Three springy plastic fingers must be kept squeezed onto a lead screw, and follow about 0.2 mm of wear on the radius, by a ring that a coil spring pushes along them. From the rear face of the nut that carries the fingers, their greased 15° cone widens from 12.4 mm across at 19.2 mm to 13.4 at 21.1, where a lip 14 mm across and 0.9 thick begins; the spring, 16.4 mm outside and of 1.1 mm wire, ends at 18.6 mm and pushes forward with 8.9 N. The ring goes on over the lip before the screw is in, stays captive, is drawn back by hand at service, and has 25 mm of room across; it sees 80 °C, and 10,000 a year are needed.

The squeeze is 8.9/tan 15° = 33 N, a light load for a plastic ring, so I mould it in acetal, which slides well on the greased cone.

It is 2.1 mm thick and 17.2 across. Its flat rear face gives the whole width of the spring's wire a seat. Inside, a land 0.5 mm long has the same 15° slope as the fingers and meets them between 12.7 and 13.0 mm across, so it bears on a surface and not on an edge.

From there the collar can move 0.8 mm before it reaches the lip, and 0.8 × tan 15° = 0.21 mm is the wear it follows. A recess in the front, 14.3 mm across and 0.4 deep, takes the lip; without it the front face would stop that much sooner.

At the rear the bore opens to 13.9 mm. This lead-in folds the fingers together as the collar is pushed on, and the lip then keeps it captive.

The part in build123d (millimetres):

```python
"""Collar. Its lead-in folds the fingers together as it is pushed on, before the screw is in.

z = 0 is the collar's rear face, 18.6 forward of the nut's rear face; z runs forward, toward the lip.
"""

import math
from build123d import *

DRAFT_OUT, DRAFT_IN = 1, 3
LEAD_IN = 0.3
BARREL_END = 8.6
TIP_L = 0.9
NUT_L = 22
RAMP, RAMP_D = 15, 13.4  # the lip at its end keeps the collar on
COLLAR_D, COLLAR_T = 17.2, 2.1
COLLAR_LAND, COLLAR_MOUTH = 0.5, 13.9
COLLAR_RECESS_D, COLLAR_RECESS = 14.3, 0.4  # takes the lip, so that the collar can follow wear for 0.8
SPRING_L = 10
COLLAR_AT = BARREL_END + SPRING_L


def tan(degrees):
    return math.tan(math.radians(degrees))


def section(*points):
    """A half section (radius, z) to revolve about the axis."""
    with BuildSketch(Plane.XZ) as half:
        with BuildLine():
            Polyline(*points, close=True)
        make_face()
    return half.sketch


def ramp_d(z):
    """The diameter of the fingers' cone at a station of the nut."""
    return RAMP_D - 2 * (NUT_L - TIP_L - z) * tan(RAMP)


floor = COLLAR_T - COLLAR_RECESS
waist = floor - COLLAR_LAND
with BuildPart() as collar:
    revolve(section((COLLAR_MOUTH / 2, 0), (COLLAR_D / 2, 0), (COLLAR_D / 2 - COLLAR_T * tan(DRAFT_OUT), COLLAR_T),
                    (COLLAR_RECESS_D / 2 + COLLAR_RECESS * tan(DRAFT_IN), COLLAR_T), (COLLAR_RECESS_D / 2, floor),
                    (ramp_d(COLLAR_AT + floor) / 2, floor), (ramp_d(COLLAR_AT + waist) / 2, waist)), Axis.Z)
    fillet(collar.edges().group_by(Axis.Z)[-1].sort_by(SortBy.RADIUS)[-1], LEAD_IN)

result = collar.part
```
